The operator runs a welding machine from a bought die-cast box. Its lid carries all the controls and has to be designed. Datum: the lid's centre.

- Box: 150 × 300 mm with 8 mm corners, and M4 threads at x ±67, y ±142.
- Twelve selector switches and one pilot lamp, each with an M16 × 1 body and a face 30 × 32 mm, whose middle lies 3 mm above the body's axis. There is little room for nuts among the wires behind.
- One emergency stop button for a 22.3 mm hole, with a 40 mm head and a yellow disc 60 mm across. It is held by a nut, and must be easy to hit without turning a switch.
- Gloved hands, flux dust, indoor use.
- Ten boxes a year.

A flat plate is enough here; the work is in the layout. I laser cut it from 3 mm 5052 sheet to the box's outline and anodise it black, so the coloured controls stand out and there is no paint to chip.

The twelve switches form three columns and four rows, 46 and 47 mm apart. That leaves about 15 mm between their faces for a gloved finger.

The stop button goes to the upper end, at (30, 98), away from the rows. Its disc clears the nearest switch face by 11 mm. The lamp sits beside it at (−35, 105).

Switches and lamp could screw straight into the lid. At a pitch of 1 mm, its 3 mm would give three threads, enough for such light parts, and thirteen nuts would be saved. But a switch screwed tight stops wherever its thread ends, up to half a turn from upright, and a hand that turns its knob to the left can undo it. So these thirteen holes are plain ones of 16.2 mm, and a thin M16 × 1 nut behind each clamps its switch or lamp upright. Nuts 22 mm across flats leave 20 mm between them, and go on before the wires. The stop button has a plain hole too, of 22.3 mm, and its own nut. Four 4.5 mm holes take the lid's screws.

The part in CadQuery (millimetres):

```python
"""Pendant lid. The origin is the middle of its back face; y points up and z toward the operator."""

import cadquery as cq

CLEAR = {3: 3.4, 4: 4.5, 5: 5.5, 6: 6.6, 8: 9, 10: 11, 12: 13.5, 16: 17.5, 20: 22}  # ISO 273, medium


def grid(xs, ys):
    return [(x, y) for x in xs for y in ys]


def both(size):
    return (-size, size)


def row(count, pitch):
    return [(k - (count - 1) / 2) * pitch for k in range(count)]


PENDANT = (150, 300, 95)
PENDANT_LID_T = 3
PENDANT_LID_SCREWS = grid(both(67), both(142))
PENDANT_SWITCHES, STOP_BUTTON_AT, PILOT_AT = grid(row(3, 46), (-103, -56, -9, 38)), (30, 98), (-35, 105)


def drill(body, points, d):
    holes = cq.Workplane("XY").pushPoints(points).circle(d / 2).extrude(PENDANT_LID_T)
    return body.cut(holes)


lid = (
    cq.Workplane("XY")
    .box(*PENDANT[:2], PENDANT_LID_T, centered=(True, True, False))
    .edges("|Z")
    .fillet(8)
)
lid = drill(lid, PENDANT_LID_SCREWS, CLEAR[4])
lid = drill(lid, [*PENDANT_SWITCHES, PILOT_AT], 16.2)  # plain: a thin M16 x 1 nut behind holds each one upright
lid = drill(lid, [STOP_BUTTON_AT], 22.3)  # IEC 60947-5-1

result = lid
```
